A robot's forearm needs a carrier for its elbow stop. Take the elbow axis as origin, x along the forearm and y up; the seat lies square to the axis.

The forearm offers two machined pads, 30 wide and 76 high, centred at (145, −28) and (215, −28). Each has a pressed-in 12 mm dowel at its centre, standing 17 mm proud, and M10 threads 25 mm above and below it. Any carrier must fit any forearm.

A steel stop pin with a 48 mm foot and a 20 mm spigot, 15 mm long, is welded on at a radius of 158.5 mm, 12° above x, with an 8 mm fillet round its foot. The other arm pushes it with 8.9 kN, at 59° above x or 35° below it, 47 mm above your outer face. That arm passes 32 mm above the seat.

A cable bracket hangs on the front edge, x = 230, by two M5 screws at y = −15.5 and −40.5.

Coolant mist; 1,500 a year.

The load is 8.9 kN from either side with a tipping moment at the seat of 8.9 × (47 + 19) = 590 N m, so I use one thick flat plate: 19.05 mm S355, laser cut, then drilled and bored. It welds well to the pin. M10 heads on it end 29 mm above the seat, under the passing arm.

The outline covers both pads and runs up to the pin at (155, 33). Its corners have a 10 mm radius.

Four 11 mm holes take the screws. The dowels guard against slip: the load's line passes up to 53 mm from their middle, so the worse one may carry 10.8 kN, or 95 MPa in shear. Their holes are bored to 12.1 mm, so that plates and castings interchange. A lead-in faces the casting.

The pin's hole is reamed to 20 mm, which locates it before welding. The fillet round the pin's foot reaches 32 mm from its middle, and untrimmed it would run 2.7 mm under the screw head at (145, −3), which then couldn't seat. So after welding, an 18 mm counterbore, guided by that screw's hole, trims the fillet's toe down to the plate's face. At its narrowest the fillet is then 4.3 mm wide on the plate instead of 8, but it still closes the joint to coolant all round. Even if 20 mm of it beside that hole carried nothing, the other 131 mm would see only about 60 MPa from the 8.9 × 47 = 420 N m at the outer face. The two M5 threads for the bracket lie in the middle of the front edge's thickness and are 9 mm deep.

The model, in CadQuery:

```python
"""A3 stop plate."""

import math
import cadquery as cq

RANGE = {"A1": (-185, 185), "A2": (-155, 35), "A3": (-130, 154), "A4": (-350, 350), "A5": (-130, 130), "A6": (-350, 350)}
PITCH = {3: 0.5, 4: 0.7, 5: 0.8, 6: 1, 8: 1.25, 10: 1.5, 12: 1.75, 14: 1.5, 16: 2, 20: 2.5}  # M14 is a fine thread
TAP_DRILL = {3: 2.5, 4: 3.3, 5: 4.2, 6: 5, 8: 6.8, 10: 8.5, 12: 10.2, 14: 12.5, 16: 14, 20: 17.5}
CLEAR = {3: 3.4, 4: 4.5, 5: 5.5, 6: 6.6, 8: 9, 10: 11, 12: 13.5, 16: 17.5, 20: 22}
LEAD_IN = 0.5  # chamfer at the mouth of a seat and on the end of a spigot


def polar(r, degrees):
    return r * math.cos(math.radians(degrees)), r * math.sin(math.radians(degrees))


def grid(xs, ys):
    return [(x, y) for x in xs for y in ys]


def tap(d, depth):
    """A tapped hole's cutter, with its mouth at the origin and its point toward -x."""
    r, point = d / 2, 1 / math.tan(math.radians(59))
    core, deep = TAP_DRILL[d] / 2, depth + 2 * PITCH[d]
    return (
        cq.Workplane("XY")
        .polyline([(0, 0), (0, r), (-depth, r), (-depth, core), (-deep, core), (-deep - core * point, 0)])
        .close()
        .revolve(360, (0, 0), (1, 0))
    )


STOP_THICK = 19.05
STOP_DOWEL = (12, 32)
STOP_DOWEL_PLAY = 0.1  # in the plates' bored holes, so that any plate goes onto any casting's dowels


def from_below(spots):
    return [(x, -y) for x, y in spots]


A3_STOP_PADS = grid((145, 215), (-28,))
A3_STOP_SCREWS = [(x, y + s * 25) for x, y in A3_STOP_PADS for s in (1, -1)]
A3_BUFFER_AT = polar(158.5, sum(RANGE["A3"]) / 2)
A3_PLATE_FRONT = 230
A3_PLATE = [(130, -66), (A3_PLATE_FRONT, -66), (A3_PLATE_FRONT, 12), (176, 68), (120, 68), (120, 12)]
BRACKET_SCREWS = grid((0,), (-12.5, 12.5))

plate = cq.Workplane("XY").polyline(A3_PLATE).close().extrude(STOP_THICK).edges("|Z").fillet(10)

# Once the pin is welded on, an 18 mm counterbore trims its fillet flush with the plate round the screw hole at (145, -3)
plate = plate.faces(">Z").workplane(origin=(0, 0, 0)).pushPoints(A3_STOP_SCREWS).hole(CLEAR[10])
plate = plate.faces(">Z").workplane(origin=(0, 0, 0)).pushPoints([A3_BUFFER_AT]).hole(20)

# Dowel seats, with the lead-in toward the casting
seat = STOP_DOWEL[0] + STOP_DOWEL_PLAY
plate = (
    plate.faces("<Z")
    .workplane(origin=(0, 0, 0))
    .pushPoints(from_below(A3_STOP_PADS))
    .cskHole(seat, seat + 2 * LEAD_IN, 90)
)

# Harness bracket
for x, y in BRACKET_SCREWS:
    plate = plate.cut(tap(5, 9).translate((A3_PLATE_FRONT, A3_STOP_PADS[1][1] + y, STOP_THICK / 2 + x)))

result = plate
```
